- One of two upright end plates of the carrier that joins a lifter's front drive axle to two sideways guide bars.
- Datum: wheel axis. Sizes run rearward and up.
- Guide bars: 34.94 mm, 165 behind; one 25 below, one 135 above.
- Drive axle: 56 mm tube on the datum, fitted from below. Its flange bolts to the inner face with four M10, at ±43 and ±38.
- Tray, 6 mm thick: welded to the inner face, from 85 behind (118 on the right-hand plate) to 225, top 183 above.
- Cross plate, 8 mm: 94 to 102 ahead, from 57 below to 23 above.
- Hood: front 133 ahead; it curves back, 183 above at 100 ahead, 250 above over the axis and 282 above from 150 behind.
- Chassis wall: 250 behind; from 62 above, a battery box 245 behind.
- Load: 6 kN upward from one wheel.
- Wet and dirty. 300 a year.

The wheel pushes up 165 mm ahead of the bars, so the plate tries to turn about them. That is 6 kN × 165 mm = 990 N·m, held by 6.2 kN forward on one bar and back on the other, 160 mm apart. With half the upward load each bar sees about 6.9 kN. In 12 mm plate the hole's pressure is 6,900 / (35 × 12) = 16 MPa.

I cut it from S355 by laser, flat, with no bends. The guide bars have only 0.06 mm of play in their 35 mm holes, which a laser can't hold in 12 mm plate. So these two holes are cut at 33 mm and bored to 35 H8 once the carrier is welded, through both plates in one setting. A slot 57 mm wide opens downward, so the axle goes up into place complete. Four 11 mm holes round it leave the M10 bolts some room to line up.

The outline is 340 mm long and 254 mm high. Its rear edge stops 13 mm short of the battery box. The upper front corner is cut off at a slope, since a square one would come through the hood. The top edge stands 8 mm above the tray, which leaves a corner for the weld.

The part in FreeCAD (millimetres):

```python
"""Carrier side, at its finished sizes. x runs rearward from the wheel axis and y up from the ground, so the axis is at (0, 203); z = 0 is the middle of the plate's thickness."""

import FreeCAD as App
import Part
from FreeCAD import Vector

AXLE_Z = 203
FLOOR_Z = 135
CARRIER_T = 12
GUIDES = [(165, 178), (165, 338)]
GUIDE_D = 35
AXLE_TUBE_D = 56
AXLE_BOLTS = [(y, AXLE_Z + z) for y in (-43, 43) for z in (-38, 38)]
TRAY_Z = 386


def holes(d, *points):
    """Holes right through."""
    return [Part.makeCylinder(d / 2, 2 * CARRIER_T, Vector(x, y, -CARRIER_T)) for x, y in points]


r, low = AXLE_TUBE_D / 2 + 0.5, FLOOR_Z + 5

# Corners (x, y, radius)
corners = [(-108, low, 8), (232, low, 8), (232, TRAY_Z + 8, 8), (40, TRAY_Z + 8, 30), (-108, 270, 30)]
points = [Vector(x, y, -CARRIER_T / 2) for x, y, _ in corners]
plate = Part.Face(Part.makePolygon(points + points[:1])).extrude(Vector(0, 0, CARRIER_T))
for radius in (8, 30):
    middles = [Vector(x, y, 0) for x, y, size in corners if size == radius]
    edges = [e for e in plate.Edges if any((e.CenterOfMass - m).Length < 0.01 for m in middles)]
    plate = plate.makeFillet(radius, edges)

# Slot for the axle tube, open at the bottom
a, b = Vector(-r, low, -CARRIER_T), Vector(r, low, -CARRIER_T)
c, d = Vector(r, AXLE_Z, -CARRIER_T), Vector(-r, AXLE_Z, -CARRIER_T)
slot = Part.Wire([
    Part.LineSegment(a, b).toShape(),
    Part.LineSegment(b, c).toShape(),
    Part.Arc(c, Vector(0, AXLE_Z + r, -CARRIER_T), d).toShape(),
    Part.LineSegment(d, a).toShape(),
])
plate = plate.cut(Part.Face(slot).extrude(Vector(0, 0, 2 * CARRIER_T)))

plate = plate.cut(holes(11, *AXLE_BOLTS) + holes(GUIDE_D, *GUIDES))

result = plate
Part.show(result)
```
